In a robot's shoulder, this link swings the arm sideways, from −15 to 150°, about a fore-and-aft axis. Datum: shoulder centre, y to the rear, z up.

- It turns round a barrel 86 mm across and 74 long, centred on y. A neck up to 73 mm across holds the barrel from the robot's middle, where an 80 mm beam ends 68 mm from the datum; the link swings past both.
- Rear drive: a disc with a 75 mm pilot and a 90 mm flange seated at y = 43.5; eight M3 and a 3 mm dowel on an 83 mm circle. The drive's own bearing is centred at y = 29.6.
- Front: a 25 × 37 × 7 bearing, y = −48.5 to −55.5. A 58 mm motor back reaches y = −47.5, with cables out to 34 mm radius.
- Below: a roll module with a 70 mm flange seated upward at z = −109.3, six M3 and a 3 mm locating pin on a 64 mm circle; its 58 mm body rises to z = −72.3. The next link, 97 mm round, starts at z = −133.8.
- A 10.2 × 5.2 mm plug must pass from the rear drive to the roll module.
- Holding moment 34 N·m, peak 107.
- 200 a year.

With the arm level in front, 34 N·m tilts the link across its hinge. Two cheeks put the bearings 29.6 + 52 = 82 mm apart, so each takes about 415 N.

The shape is hollow and curved and only 200 are needed, so it is sand cast in A356 with 3.5 mm walls. The inner cheeks carry 2.8 mm of stock, and the bed's rounded corners up to 13 mm. Both are milled: a 76 mm gap leaves 1 mm on each side of the barrel, and the 91 mm bed leaves 2.5 mm round it. The bed's middle stays as cast, 7 mm off the barrel.

The front cheek is opened to 72 mm up to the bearing's seat, which clears the motor's back and its cables. The rear cheek has a cored way 16 mm wide for the plug. Below, a 7.5 mm flange takes the roll module's M3 screws, which have 6 mm of thread in it, and the body closes to a 97 mm tube that meets the next link.

The part in CadQuery (millimetres):

```python
"""Shoulder fork."""

import math
import cadquery as cq

J2_FACE = 42  # behind the shoulder centre
J3_SEAM, J3_GAP = 133, 0.8
PILOT = 2  # depth to which an output ring enters the next link
J3_FACE = -J3_SEAM - J3_GAP - PILOT
PITCH = {2: 0.4, 2.5: 0.45, 3: 0.5, 4: 0.7, 5: 0.8, 8: 1.25}  # ISO 261 coarse
LEAD = 0.5  # lead-in of milled seats
PRESS = 0.012
DOWEL_PLAY = 0.02  # a dowel is pressed into one piece (m6 in H7) and slides into the other
WALL = 3.5  # cast wall
DRAFT = 1.2  # degrees
STOCK = 2  # left on a casting for machining


class Module:
    """A hollow strain-wave joint. Its output face is z = 0 and its body lies below."""

    def __init__(self, gear_d, gear_len, mount_pcd, mount_m, mount_n, seat_dowel, body_d):
        self.gear_d = gear_d
        self.gear_len = gear_len
        self.mount_pcd = mount_pcd
        self.mount_m = mount_m
        self.mount_n = mount_n
        self.seat_dowel = seat_dowel  # diameter, length
        self.body_d = body_d

    gear_z = property(lambda s: -s.gear_len)
    seat_z = property(lambda s: s.gear_z - FLANGE)
    mount_holes = property(lambda s: circle_of(s.mount_pcd, s.mount_n, 180 / s.mount_n))
    seat_pin = property(lambda s: circle_of(s.mount_pcd, 1, 360 / s.mount_n))


MEDIUM = Module(gear_d=70, gear_len=23, mount_pcd=64, mount_m=3, mount_n=6, seat_dowel=(3, 10), body_d=58)
FLANGE = 3.5
SHOULDER_IDLER = (25, 37, 7)  # 6805
SHOULDER_ROWS = [(-J3_SEAM - 6, -48.5, 48.5, 48.5, 2), (-105, -48.5, 48.5, 48.5, 2), (-80, -48.5, 48.5, 51, 2.1), (-62, -49.5, 49.5, 55, 2.4),
                 (-45, -53, 53, 59.5, 2.9), (-25, -61, 61, 63.5, 3), (-3, -65, 65, 65, 2.8)]
SHOULDER_DOME = 80
SHOULDER_GAP, SHOULDER_FLOOR, SHOULDER_CORNER, SHOULDER_RIM = 76, 50, 33, 43
SHOULDER_STOCK = 2.8  # on the inner cheeks, which are milled together with the bed's corners
SHOULDER_CAST_GAP, SHOULDER_CAST_RIM = SHOULDER_GAP - 2 * SHOULDER_STOCK, SHOULDER_RIM - SHOULDER_STOCK
SHOULDER_RECESS_D, SHOULDER_RECESS_Y = 72, 48.5  # the module's cover and its loom reach into the hollow front cheek, up to the idler's boss
ROLL_ROOM_Z = -80  # the fork is a plain tube below it
SHOULDER_BED_D = 91
DISC_D = 90
DISC_PILOT = 75
DISC_PCD = 83
DISC_SCREWS = 8
DISC_STEP = 1.5
DISC_THREAD = 6
SHOULDER_WAY, SHOULDER_WAY_W = [(39, -61), (52.5, -57), (55, -38), (44, -38), (44, -50)], 16
MOUNT_T = 7.5  # flange that a module is screwed to
LINK_DOWEL = (3, 8)
UPPER_D = 97
TOP = cq.Plane.named("XY")
SIDE = cq.Plane.named("YZ")
REAR = cq.Plane((0, 0, 0), (1, 0, 0), (0, 1, 0))
FRONT = cq.Plane.named("XZ")
DOWN_REAR = cq.Plane((0, 0, 0), (0, 1, 0), (0, 0, -1))
CENTRE = [(0, 0)]


def circle_of(pcd, count, start=0):
    return [(pcd / 2 * math.cos(a), pcd / 2 * math.sin(a)) for a in (math.radians(start + 360 * k / count) for k in range(count))]


def polygon(points):
    """A sketch through points."""
    return cq.Sketch().polygon([*points, points[0]])


def turn(section, on=TOP):
    """Revolves a half section of (diameter, z) about the plane's normal."""
    half = cq.Plane(on.origin, on.xDir, -on.yDir)
    return cq.Workplane(half).polyline([(d / 2, z) for d, z in section]).close().revolve(360, (0, 0), (0, 1))


def slab(sketch, on, z0, z1):
    """Extrudes a sketch on the plane between two heights."""
    return cq.Workplane(on).workplane(offset=z0).placeSketch(sketch).extrude(z1 - z0)


def bore(d, z0, z1, on=TOP, at=CENTRE):
    return cq.Workplane(on).workplane(offset=z0).pushPoints(at).circle(d / 2).extrude(z1 - z0)


def seat(d, mouth, floor, on=TOP, past=1):
    """A bore with a lead-in at its mouth."""
    return turn([(0, floor), (d, floor), (d, mouth - LEAD), (d + 2 * (LEAD + past), mouth + past), (0, mouth + past)], on)


def tapped(m, mouth, depth, on=TOP, at=CENTRE):
    """A blind thread below the mouth, with its tap drill three pitches deeper."""
    drill = bore(round(m - PITCH[m], 2), mouth, mouth - depth - 3 * PITCH[m], on, at)
    return drill.union(bore(m, mouth, mouth - depth, on, at))


def section(z, x0, x1, half, power, mid):
    """A closed curve from x0 to x1, widest at mid."""
    turns = [k * math.pi / 400 for k in range(401)]
    full = lambda v: abs(v) ** (2 / power) if abs(v) > 1e-9 else 0
    fine = [cq.Vector(mid + ((x1 if math.cos(t) > 0 else x0) - mid) * full(math.cos(t)), half * full(math.sin(t)), z) for t in turns]
    run = [0]
    for a, b in zip(fine, fine[1:]):
        run.append(run[-1] + (b - a).Length)
    side = []
    for k in range(16):
        s = run[-1] * (k + 0.5) / 16
        i = sum(r <= s for r in run) - 1
        side.append(fine[i] + (fine[i + 1] - fine[i]) * ((s - run[i]) / (run[i + 1] - run[i])))
    points = side + [cq.Vector(p.x, -p.y, z) for p in side[::-1]]
    return cq.Wire.assembleEdges([cq.Edge.makeSpline(points, periodic=True, parameters=[float(k) for k in range(33)])])


def dome(row, height):
    """Rows that close a body over the given height."""
    z, x0, x1, half, power = row
    mid = (x0 + x1) / 2
    rises = [(f, math.sqrt(1 - f * f)) for f in (0.97, 0.9, 0.8, 0.65, 0.5, 0.35, 0.2)]
    return [(z + height * h, mid + (x0 - mid) * f, mid + (x1 - mid) * f, half * f, power) for f, h in rises]


def body(rows, wall=0, count=20):
    """A smooth solid through rows, lofted at even steps; with a wall, the room inside it."""
    rows = sorted((r[0], r[1] + wall, r[2] - wall, r[3] - wall, r[4], (r[1] + r[2]) / 2) for r in rows)
    steps = [math.hypot(b[0] - a[0], max(abs(v - u) for u, v in zip(a[1:4], b[1:4]))) for a, b in zip(rows, rows[1:])]
    rates = [[(v - u) / h for u, v in zip(a, b)] for a, b, h in zip(rows, rows[1:], steps)]
    slopes = [rates[0], *([2 * p * q / (p + q) if p * q > 0 else 0 for p, q in zip(a, b)] for a, b in zip(rates, rates[1:])), rates[-1]]
    sections = []
    for i in range(count):
        s, k = i * sum(steps) / (count - 1), 0
        while k < len(steps) - 1 and s > steps[k]:
            s, k = s - steps[k], k + 1
        t, h = s / steps[k], steps[k]
        sections.append(section(*((1 + 2 * t) * (1 - t) ** 2 * a + t * (1 - t) ** 2 * h * p + t * t * (3 - 2 * t) * b + t * t * (t - 1) * h * q
                                  for a, b, p, q in zip(rows[k], rows[k + 1], slopes[k], slopes[k + 1]))))
    return cq.Workplane(obj=cq.Solid.makeLoft(sections))


def notch(width, floor, corner):
    """A sketch: a U that opens upward."""
    points = [(-width / 2, 100), (-width / 2, -floor), (width / 2, -floor), (width / 2, 100)]
    return polygon(points).vertices("<Y").fillet(corner).reset()


def drafted_notch(width, floor, corner, on):
    """The same U as a solid, narrowest in the mould's parting."""
    grown = 70 * math.tan(math.radians(DRAFT))
    sketches = [notch(width + 2 * g, floor + g, corner + g).moved(cq.Location(cq.Vector(0, 0, at))) for at, g in ((-70, grown), (0, 0.05), (70, grown))]
    return cq.Workplane(on).placeSketch(*sketches).loft(ruled=True)


def yoke(gap, floor, corner, rim, rise):
    """An oversize fork with its cheeks at +y and -y and its gap bevelled all round: it gives a sculpted link its cheeks."""
    radius = rim + rise
    return (
        cq.Workplane(FRONT)
        .workplane(offset=-90)
        .moveTo(-radius, 0)
        .lineTo(-radius, -150)
        .lineTo(radius, -150)
        .lineTo(radius, 0)
        .threePointArc((0, radius), (-radius, 0))
        .close()
        .extrude(180)
        .cut(slab(notch(gap, floor, corner), SIDE, -90, 90))
        .edges(cq.selectors.NearestToPointSelector((0, gap / 2, radius)))
        .chamfer(rise)
    )


def shoulder_outside():
    return (
        body(SHOULDER_ROWS + dome(SHOULDER_ROWS[-1], SHOULDER_DOME), count=24)
        .intersect(yoke(SHOULDER_CAST_GAP, SHOULDER_FLOOR, SHOULDER_CORNER, SHOULDER_CAST_RIM, 27))
        .cut(drafted_notch(SHOULDER_CAST_GAP, SHOULDER_FLOOR, SHOULDER_CORNER, SIDE))
    )


def shoulder_eyes():
    """The cored openings of both cheeks, and the pocket for the bearing in the front one."""
    pocket, recess, ledge = 2 * STOCK + 1.5 - SHOULDER_ROWS[-1][3], STOCK - SHOULDER_RECESS_Y, J2_FACE + DISC_STEP + STOCK
    small, wide, pilot, disc = (d - 2 * STOCK for d in (SHOULDER_IDLER[1], SHOULDER_RECESS_D, DISC_PILOT, DISC_D))
    return turn([(0, pocket), (small - 8, pocket + 0.5), (small, pocket + 3), (small, recess), (wide, recess), (wide, 0), (pilot, 0), (pilot, ledge), (disc, ledge), (disc, 85), (0, 85)], REAR)


def roll_room(end, face, outer):
    """Half section of the room round a roll joint whose output looks down: the open skirt, and the bore of the mounting flange."""
    shelf, s = face - MEDIUM.seat_z, MEDIUM
    return [(0, end - 28), (outer, end - 28), (outer, shelf - 5), (outer - 4, shelf - 3), (s.gear_d - 2 * STOCK, shelf - 3), (s.gear_d - 2 * STOCK, shelf - STOCK),
            (s.body_d - 3, shelf - STOCK), (s.body_d - 3, shelf + MOUNT_T), (s.gear_d + 2, shelf + MOUNT_T), (outer - 4, shelf + WALL), (outer, shelf + WALL + 2)]


def roll_seat(part, face, on):
    shelf = MEDIUM.seat_z - face
    return (
        part.cut(seat(MEDIUM.gear_d, shelf + 3, shelf, on))
        .cut(bore(MEDIUM.body_d + 0.6, shelf, shelf - MOUNT_T - 1, on))
        .cut(bore(MEDIUM.mount_m, shelf, shelf - MOUNT_T, on, MEDIUM.mount_holes))
        .cut(bore(MEDIUM.seat_dowel[0] + DOWEL_PLAY, shelf, shelf - MOUNT_T, on, MEDIUM.seat_pin))
    )


def shoulder_room():
    outer = UPPER_D - 2 * WALL
    outline = [(-60, -110), (-60, -75), (-SHOULDER_RIM + 3, -35), (-SHOULDER_RIM + 3, 38), (SHOULDER_RIM - 3, 38), (SHOULDER_RIM - 3, -35), (60, -75), (60, -110)]
    return (
        body([r for r in SHOULDER_ROWS if r[0] > -110] + dome(SHOULDER_ROWS[-1], SHOULDER_DOME)[:4], WALL, 14)
        .intersect(yoke(SHOULDER_GAP + 2 * WALL + 1, SHOULDER_FLOOR + WALL + 0.5, SHOULDER_CORNER + WALL, SHOULDER_CAST_RIM - 2, 27))
        .intersect(slab(polygon(outline).vertices(">Y").fillet(38).reset(), FRONT, -70, 70))
        .cut(bore(SHOULDER_IDLER[1] + 2 * WALL + 1, 0, 70, FRONT))
        .cut(bore(SHOULDER_BED_D + 2 * WALL, -SHOULDER_GAP / 2 - WALL, 70, REAR))
        .cut(bore(120, -110, ROLL_ROOM_Z - 1))
        .union(turn(roll_room(-J3_SEAM, J3_FACE, outer - 1) + [(outer - 1, ROLL_ROOM_Z), (0, ROLL_ROOM_Z)]))
        .union(slab(polygon(SHOULDER_WAY), SIDE, -SHOULDER_WAY_W / 2, SHOULDER_WAY_W / 2))  # cable way up the rear cheek
    )


DISC_HOLES, DISC_PIN = circle_of(DISC_PCD, DISC_SCREWS, 180 / DISC_SCREWS), circle_of(DISC_PCD, 1, 360 / DISC_SCREWS)


def make_shoulder_fork():
    ledge, reach = J2_FACE + DISC_STEP, SHOULDER_GAP / 2
    casting = (
        shoulder_outside()
        .cut(bore(120, -J3_SEAM, -J3_SEAM - 10))
        .cut(shoulder_eyes())
        .cut(shoulder_room())
    )
    return (
        roll_seat(casting, J3_FACE, DOWN_REAR)
        .cut(bore(SHOULDER_BED_D, -reach, reach, REAR))
        .cut(bore(SHOULDER_RECESS_D, 0, SHOULDER_RECESS_Y, FRONT))
        .cut(bore(DISC_D + 0.6, 75, ledge, REAR))
        .cut(seat(DISC_PILOT, ledge, reach - 1, REAR))
        .cut(tapped(3, ledge, DISC_THREAD, REAR, DISC_HOLES))
        .cut(bore(LINK_DOWEL[0], ledge, reach - 1, REAR, DISC_PIN))
        .cut(seat(SHOULDER_IDLER[1] - PRESS, -SHOULDER_RECESS_Y, -SHOULDER_RECESS_Y - SHOULDER_IDLER[2], REAR))
    )


result = make_shoulder_fork()
```
